- Job: lower housing of a pluggable optical transceiver. It carries the latch post and guides the release.
- Datum: y = 0 at the stop face, nose toward -y; z = 0 at the underside; mm.
- Latch post: 2.65 x 2.6 x 0.65 below the body, rear face y = -2.5; holds 90 N.
- Release slider: wraps the head, 13.4 wide inside, and pulls back 3. Its two prongs, x = ±1.5 to ±2.55, end in curls of 1.25 radius at y = -5.4, z = 1.3, to be driven down 1.05 within 2.6 of travel.
- Return springs: 1.4 diameter, x = ±5.1, z = 8.1, rear ends y = 9.6.
- Pull tab: underside z = 9.2, slides to y = 16.3.
- Upper housing: joint z = 5.2 behind y = -18; M1.6 screws at x = ±4.1, y = -10.
- EMI spring collar: 0.15 thick, in a seat 0.2 deep round the body, y = -5.9 to 0. Its two feet, 2.6 wide at x = ±4.1, run forward to y = -11.4 and are clamped under the screw heads.
- Board: underside z = 2.25, edge notches at y = -32. Chip giving 0.5 W at y = -25.35, through a 4.4 square, 1.0 thick pad.
- Cable axis z = 5.2: hexagon 5 across flats, y = 1.8 to 2.8; boot with a lip of 6.2 diameter, y = 6.6 to 7.6, and a neck of 5 diameter behind it to y = 10.4.
- 200,000 a year.

Post, cams, seats and rails in one piece call for die casting. Zinc fills the thin walls, bears the latch load and carries heat; it is then tumbled and nickel plated.

The post narrows toward the nose, and its root of 4.3 mm² shears at 90 / 4.3 = 21 MPa. On each side of it a channel holds one curl. The channel's roof slopes at 24° and ends at z = 1.5, which drives the curl's top down from 2.55.

A raised post under the chip squeezes the pad from 1.0 to 0.75, and a shallow nest keeps the pad in place. Two ribs enter the board's notches. The floor beside them is cored down to 0.8.

At the head, the cheeks hold the springs in grooves with seats behind them. Two rails, their tops at z = 9.1, carry the tab with 0.1 play. The cheeks are hollowed from the flanks, 1.9 deep, behind the slider, to avoid thick metal. Screw heads sit in pockets under the body.

The part in CadQuery (millimetres):

```python
"""Cover. The underside, with the latch post, the cam, the spring seats and the rails"""

from math import cos, radians, sin
import cadquery as cq

BODY_W, BODY_H = 13.55, 8.55
OPEN_Y = -37.1
OPEN_W = 12.1
HEAD_W, HEAD_L, HEAD_TOP, HEAD_BOTTOM = 13.9, 10.4, 10.5, -1.4
STOP_L = 0.9
CAP_L = 7.1
CAP_Z = 8.3
KEY_L = 8.6
RECESS_L, RECESS_DEPTH, RECESS_R = 5.9, 0.2, 0.6  # seat of the collar
SEAM_Y, SPLIT_Z = -18, 5.2  # where the cover's cheeks meet the shell; the cable lies in the split
POST_W, POST_L, POST_H, POST_Y = 2.65, 2.6, 0.65, -2.5  # latch post of SFF-8432
PLAY, DRAFT = 0.1, 1
FLOOR_Z = 0.8
WALL = 1
CORNER_R = 0.4
FLOOR_R = 0.3
ROOM_END_Y = 0.8
CHEEK_X = 3.7
CHEEK_HOLLOW, CHEEK_HOLLOW_Z = (6.9, 6), 3.2  # cored from the flanks, behind the slider
LEDGE_X = 4.8
TRACK_ROOM = 0.3
RIB_X, RIB_W, RIB_L, RIB_Y = 5, 0.9, 1.2, -32
SCREW_HEAD = (2.8, 0.5)
SCREW_AT = [(-4.1, -10), (4.1, -10)]
BOSS_D = 3.2
CLEAR_D = 1.8
BOARD_T = 1
BOARD_Z = 2.25
BOARD_TOP = BOARD_Z + BOARD_T
PAD_W, PAD_T, PAD_SQUEEZE, NEST_H = 4.4, 1, 0.25, 0.3  # under the chip's heat vias; it also holds the board up against the shell's ledges
LENS_Y = -21.5
DIE_W = 0.3
DIE_Y = -2.5
CHIP_W, DIE_GAP = 2, 0.2  # the bare driver and amplifier chip lies beside them, so that their bond wires stay under 0.5
CHIP_Y = LENS_Y + DIE_Y - DIE_W / 2 - DIE_GAP - CHIP_W / 2
CABLE_D = 3
ANCHOR_Y = 1.8
FLANGE_AF = 5
FLANGE_L = 1
BOOT_LIP_D, BOOT_NECK_D, BOOT_LIP_Y = 6.2, 5, KEY_L - 2 * WALL
SLIDER_T, SLIDER_Y, SLIDER_TOP, STROKE = 0.25, 1.5, 10, 3
SLIDER_R = 4 * SLIDER_T  # the least for spring strip
SOLE_PLAY = 0.3
PRONG_X = 1.5
PRONG_W = 1.05
CURL_Y = -5.4
CURL_Z = 1.3
CURL_R = SLIDER_R + SLIDER_T
CAM_ANGLE, CAM_Y, CAM_TOP, CHANNEL_Z, TONGUE_ROOM = 24, -6.9, CURL_Z + CURL_R + PLAY, 1.5, 0.45  # cam that drives the curls down; it ends short of the stroke by the slider's play and give
SPRING_D = 1.4
SPRING_L = 6.5
SPRING_X, SPRING_Z = 5.1, CAP_Z - PLAY - SLIDER_T / 2
TANG_L = 1.6
TANG_X = SPRING_X - SPRING_D / 2 - 3 * PLAY  # each tip reaches past its spring's end coil
SPRING_Y, GROOVE_R = SLIDER_Y + TANG_L, SPRING_D / 2 + PLAY
RAIL_X, RAIL_END_Y = 3, 16  # under the tab's root
CORE_W = HEAD_W - 2 * (SLIDER_T + PLAY)  # the part of the head that the slider runs on
CORE_BOTTOM, CORE_TOP = HEAD_BOTTOM + SLIDER_T + SOLE_PLAY, SPRING_Z - SLIDER_T / 2 - PLAY
COLLAR_T = 0.15
COLLAR_Y = -5.8
FOOT_W, FOOT_Z = 2.6, 0.8  # its two feet lie under the screws' heads, in pockets of the cover
FOOT_X, BAND_Z = SCREW_AT[1][0] - FOOT_W / 2, RECESS_DEPTH - COLLAR_T / 2
FOOT_LINE = [(COLLAR_Y, BAND_Z), (-6.3, BAND_Z), (-7.5, FOOT_Z - COLLAR_T / 2), (SCREW_AT[0][1] - SCREW_HEAD[0] / 2, FOOT_Z - COLLAR_T / 2)]
COLLAR_W = BODY_W - 2 * RECESS_DEPTH
ROOT_T = 1.3


def block(width, y0, y1, z0, z1, x=0, r=0):
    """A prism along y, centred on x."""
    body = cq.Workplane("XY").box(width, y1 - y0, z1 - z0).translate((x, (y0 + y1) / 2, (z0 + z1) / 2))
    return body.edges("|Y").fillet(r) if r else body


def rounded(width, height, r):
    """A rectangle with round corners."""
    return cq.Sketch().rect(width, height).vertices().fillet(r)


def drafted(width, y0, y1, z_wide, z_narrow, x=0, floor_r=0):
    """A pocket or post with round corners, which narrows by the draft from z_wide on."""
    up = z_narrow > z_wide
    plane = cq.Plane((x, (y0 + y1) / 2, z_wide), (1, 0, 0), (0, 0, 1 if up else -1))
    body = (
        cq.Workplane(plane)
        .placeSketch(rounded(width, y1 - y0, CORNER_R + floor_r))
        .extrude(abs(z_narrow - z_wide), taper=DRAFT)
    )
    if floor_r:
        body = body.faces(">Z" if up else "<Z").edges().fillet(floor_r)
    return body


def rod(d, y0, y1, x=0, z=SPLIT_Z):
    """A cylinder along y."""
    return cq.Workplane("XZ", origin=(x, y0, z)).circle(d / 2).extrude(y0 - y1)


def across(outline, width, x=0):
    """A side outline (y, z), extruded across."""
    return cq.Workplane("YZ", origin=(x - width / 2, 0, 0)).polyline(outline).close().extrude(width)


def hexagon(af, y0, y1, z=SPLIT_Z):
    """A hexagon along y, lying on a flat."""
    return cq.Workplane("XZ", origin=(0, y0, z)).polygon(6, af / cos(radians(30))).extrude(y0 - y1)


def head_seats():
    """What shell and cover each hold half of: the anchor's hexagon, the boot's lip and neck, and the springs."""
    return [rod(CABLE_D + PLAY, 0, HEAD_L), hexagon(FLANGE_AF + PLAY, ANCHOR_Y - PLAY, ANCHOR_Y + FLANGE_L),
            rod(BOOT_LIP_D + 2 * PLAY, ANCHOR_Y + FLANGE_L + WALL, BOOT_LIP_Y + WALL), rod(BOOT_NECK_D, BOOT_LIP_Y, HEAD_L),
            *[rod(2 * GROOVE_R, SLIDER_Y - PLAY, SPRING_Y + SPRING_L, side * SPRING_X, SPRING_Z) for side in (-1, 1)]]


def cam_outline():
    """The way (y, z) of a curl: its room at home, the ramp that it touches there, and the channel with a lead-in that it enters by."""
    def on_ramp(z):
        return CURL_Y + (CURL_R - (z - CURL_Z) * cos(radians(CAM_ANGLE))) / sin(radians(CAM_ANGLE)), z

    return [(CAM_Y, HEAD_BOTTOM), (CAM_Y, CAM_TOP), on_ramp(CAM_TOP), on_ramp(CHANNEL_Z), (HEAD_L - 1.5 * WALL, CHANNEL_Z), (HEAD_L, CAM_TOP - 2 * PLAY), (HEAD_L, HEAD_BOTTOM)]


def tang_slot(side):
    """Lets a tang pass the spring's seat as the slider is pushed on."""
    return block(2 * SPRING_D, SPRING_Y + SPRING_L, HEAD_L, CORE_TOP, CAP_Z, side * (TANG_X - PLAY + SPRING_D))


cover = (
    block(BODY_W, SEAM_Y, -RECESS_L, 0, SPLIT_Z)
    .union(block(COLLAR_W, -RECESS_L, 0, RECESS_DEPTH, BODY_H - RECESS_DEPTH, r=RECESS_R))
    .union(block(HEAD_W, 0, STOP_L, HEAD_BOTTOM, CAP_Z))
    .union(block(CORE_W, STOP_L, HEAD_L, CORE_BOTTOM, CORE_TOP, r=SLIDER_R - PLAY))
    .cut(block(2 * HEAD_W, SEAM_Y, SLIDER_Y, SPLIT_Z, HEAD_TOP))
    .cut(drafted(2 * CHEEK_X + PLAY, 0, KEY_L + 2 * PLAY, CORE_TOP, SPLIT_Z))
    .cut(block(2 * RAIL_X, KEY_L, HEAD_L, SPLIT_Z, CORE_TOP))
)
for seat in head_seats():
    cover = cover.cut(seat)

pad_z, post, nest = BOARD_Z - PAD_T + PAD_SQUEEZE, PAD_W / 2 + WALL, PAD_W / 2 + 2 * PLAY
cover = (
    cover
    .cut(drafted(OPEN_W - 2 * PLAY, SEAM_Y - WALL, ROOM_END_Y, SPLIT_Z, BOARD_Z, floor_r=FLOOR_R))
    .union(drafted(2 * (PRONG_X + PRONG_W + FLOOR_Z), CAM_Y - FLOOR_Z, ANCHOR_Y - WALL / 2, BOARD_Z, CAM_TOP + FLOOR_Z))  # roof over the cams
    .union(block(OPEN_W - 2 * PLAY, OPEN_Y, SEAM_Y, 0, BOARD_Z))
    .cut(drafted(2 * LEDGE_X, OPEN_Y + WALL, SCREW_AT[0][1] - BOSS_D, BOARD_Z, FLOOR_Z, floor_r=FLOOR_R))
    .cut(block(2 * LEDGE_X, OPEN_Y, OPEN_Y + 2 * WALL, BOARD_Z - TRACK_ROOM, BOARD_Z))
    .union(drafted(2 * post + WALL, CHIP_Y - post, CHIP_Y + post, FLOOR_Z, pad_z + NEST_H))  # heat post, with a nest for the pad
    .cut(drafted(2 * nest, CHIP_Y - nest, CHIP_Y + nest, pad_z + NEST_H, pad_z))
    .cut(cq.Workplane("XY").pushPoints(SCREW_AT).circle(CLEAR_D / 2).extrude(BOARD_Z))
    .cut(block(2 * (PRONG_X + PRONG_W + PLAY), 0, HEAD_L, HEAD_BOTTOM, TONGUE_ROOM))
)

rail_w, rail_top, seat_w = TANG_X - PLAY - RAIL_X, HEAD_TOP - ROOT_T - PLAY, SPRING_X + GROOVE_R - RAIL_X
for side in (-1, 1):
    flank = cq.Plane((side * CORE_W / 2, (SLIDER_Y + HEAD_L) / 2, CHEEK_HOLLOW_Z), (0, 1, 0), (-side, 0, 0))
    hollow = (
        cq.Workplane(flank)
        .placeSketch(rounded(*CHEEK_HOLLOW, WALL))
        .extrude(CORE_W / 2 - CHEEK_X - WALL, taper=2 * DRAFT)
    )
    cover = (
        cover
        .union(drafted(RIB_W, RIB_Y - RIB_L / 2, RIB_Y + RIB_L / 2, BOARD_Z, BOARD_TOP - PLAY, side * (RIB_X + RIB_W / 2)))  # locates the board
        .cut(across(cam_outline(), PRONG_W + 2 * PLAY, side * (PRONG_X + PRONG_W / 2)))
        .cut(block(FOOT_W + 4 * PLAY, FOOT_LINE[-1][0] - 2 * PLAY, -RECESS_L, 0, FOOT_Z, side * (FOOT_X + FOOT_W / 2)))
        .union(drafted(rail_w, KEY_L + PLAY, RAIL_END_Y, SPLIT_Z, rail_top, side * (RAIL_X + rail_w / 2)))
        .union(block(seat_w - PLAY, SPRING_Y + SPRING_L, HEAD_L, CORE_TOP, SLIDER_TOP - SLIDER_T - 2 * PLAY, side * (RAIL_X + (seat_w + PLAY) / 2)))  # the spring's seat
        .cut(tang_slot(side))
        .cut(block(2 * SPRING_D, SPRING_Y + STROKE - PLAY, CAP_L + PLAY, SPRING_Z - GROOVE_R, CAP_Z, side * (SPRING_X + SPRING_D)))  # room for the shell's lug
        .cut(hollow)
    )

latch_post = across([(POST_Y, RECESS_DEPTH), (POST_Y, -POST_H), (POST_Y - POST_L / 3, -POST_H), (POST_Y - POST_L, 0), (POST_Y - POST_L, RECESS_DEPTH)], POST_W).intersect(
    cq.Workplane("XY", origin=(0, 0, -WALL))
    .polyline([(-POST_W / 2, POST_Y), (-POST_W / 8, POST_Y - POST_L), (POST_W / 8, POST_Y - POST_L), (POST_W / 2, POST_Y)])
    .close()
    .extrude(2 * WALL)
)

result = cover.union(latch_post)
```
